A double-acting piston pushes and pulls a toothed rack in an air gripper. Heights are from its lower face.

- Cylinder: Ø25, hard and smooth, greased.
- Rubber stops above and below, 21 mm across with 10 mm holes. Their faces are 24.0 mm apart, and the piston travels 12.2 mm between them.
- The lower stop is held by a stud head, Ø11.5, standing 0.8 mm above its face.
- Opening air enters at the wall through a Ø1.5 hole, 1 mm below the lower stop's face.
- Rack foot: Ø9.95 with two flats 8.45 apart, entering 2 mm from above. An M4 × 10 screw from below holds it and needs nearly 6 mm in the rack.
- In assembly the rack's angle must be held from below.
- It carries a magnet ring, 24.4 × 19 × 3 mm, of magnetic rubber and slit, so that it can be sprung into a groove.
- Thrust 343 N at 0.7 MPa, both ways, without leakage along the screw.

The stops fix the length: 24.0 − 12.2 = 11.8 mm. Aluminium 6061 is turned to Ø24.85 and hard anodised to slide in the cylinder.

A 21 × 2 O-ring on a Ø21.5 root is squeezed about 12%, low enough to save thrust. The magnet has its own groove above it.

The underside is a ring-shaped pad, Ø21 outside and Ø13 inside, 1.5 mm high. Its bore clears the stud head. A 4 mm slot across the pad lets air reach the middle, and takes a blade that holds the piston's angle.

The socket for the rack's foot, 8.5 × 10 mm, is milled in line with that slot, so the blade sets the rack too. In the socket's floor a seat 0.75 mm deep takes a 1 mm gasket, which seals the screw hole. The screw head is sunk to end 1.7 mm above the lower face. The thrust alone would load the M4 screw with 343 / 8.8 = 39 MPa.

CAD program (CadQuery, mm):

```python
"""Piston."""

import cadquery as cq

LEAD_IN = 0.3
BUMPER_D = 21
MAGNET_BORE = 19
PISTON_D, PISTON_L = 24.85, 11.8
PAD_H, PAD_BORE, PAD_SLOT_W = 1.5, 13, 4
SEAL_GROOVE_Z, SEAL_GROOVE_W, SEAL_GROOVE_ROOT_D = 3, 2.5, 21.5
MAGNET_GROOVE_Z, MAGNET_GROOVE_W = 7, 3.15
SOCKET_X, SOCKET_Y, SOCKET_CORNER, SOCKET_DEPTH = 8.5, 10, 2, 2
GASKET_SEAT_D, GASKET_SEAT_DEPTH = 7.1, 0.75
BOLT_CLEAR_D = 4.3
BOLT_BORE_D = 7.5
BOLT_SEAT_Z = 5.7

r, floor = PISTON_D / 2, PISTON_L - SOCKET_DEPTH

piston = (
    cq.Workplane("XY", origin=(0, 0, PAD_H))
    .circle(r)
    .extrude(PISTON_L - PAD_H)
    .edges("%CIRCLE")
    .chamfer(LEAD_IN)
)
seal_groove = (
    cq.Workplane("XY", origin=(0, 0, SEAL_GROOVE_Z))
    .circle(PISTON_D)
    .circle(SEAL_GROOVE_ROOT_D / 2)
    .extrude(SEAL_GROOVE_W)
)
magnet_groove = (
    cq.Workplane("XY", origin=(0, 0, MAGNET_GROOVE_Z))
    .circle(PISTON_D)
    .circle(MAGNET_BORE / 2)
    .extrude(MAGNET_GROOVE_W)
)
piston = piston.cut(seal_groove).cut(magnet_groove)

# The pad lands on the closing bumper. Its slot lets the air in, and takes the blade that holds the rack square in assembly.
pad = (
    cq.Workplane("XY")
    .circle(BUMPER_D / 2)
    .circle(PAD_BORE / 2)
    .extrude(PAD_H)
    .cut(cq.Workplane("XY").rect(PAD_SLOT_W, PISTON_D).extrude(PAD_H))
)
piston = piston.union(pad)

# Socket for the rack's foot, in line with the slot, with the gasket's seat in its floor
socket = (
    cq.Workplane("XY", origin=(0, 0, floor))
    .rect(SOCKET_X, SOCKET_Y)
    .extrude(SOCKET_DEPTH)
    .edges("|Z")
    .fillet(SOCKET_CORNER)
)
socket_rim = cq.selectors.BoxSelector(
    (-SOCKET_X, -SOCKET_Y, floor), (SOCKET_X, SOCKET_Y, PISTON_L + 1), boundingbox=True
)
piston = piston.cut(socket).faces(">Z").edges(socket_rim).chamfer(LEAD_IN)
piston = (
    piston.copyWorkplane(cq.Workplane("XY", origin=(0, 0, floor)))
    .hole(GASKET_SEAT_D, GASKET_SEAT_DEPTH)
    .copyWorkplane(cq.Workplane("YX", origin=(0, 0, PAD_H)))
    .hole(BOLT_CLEAR_D, PISTON_L)
    .copyWorkplane(cq.Workplane("YX", origin=(0, 0, PAD_H)))
    .cskHole(BOLT_BORE_D, BOLT_BORE_D + 2 * LEAD_IN, 90, BOLT_SEAT_Z - PAD_H)
)

result = piston
```
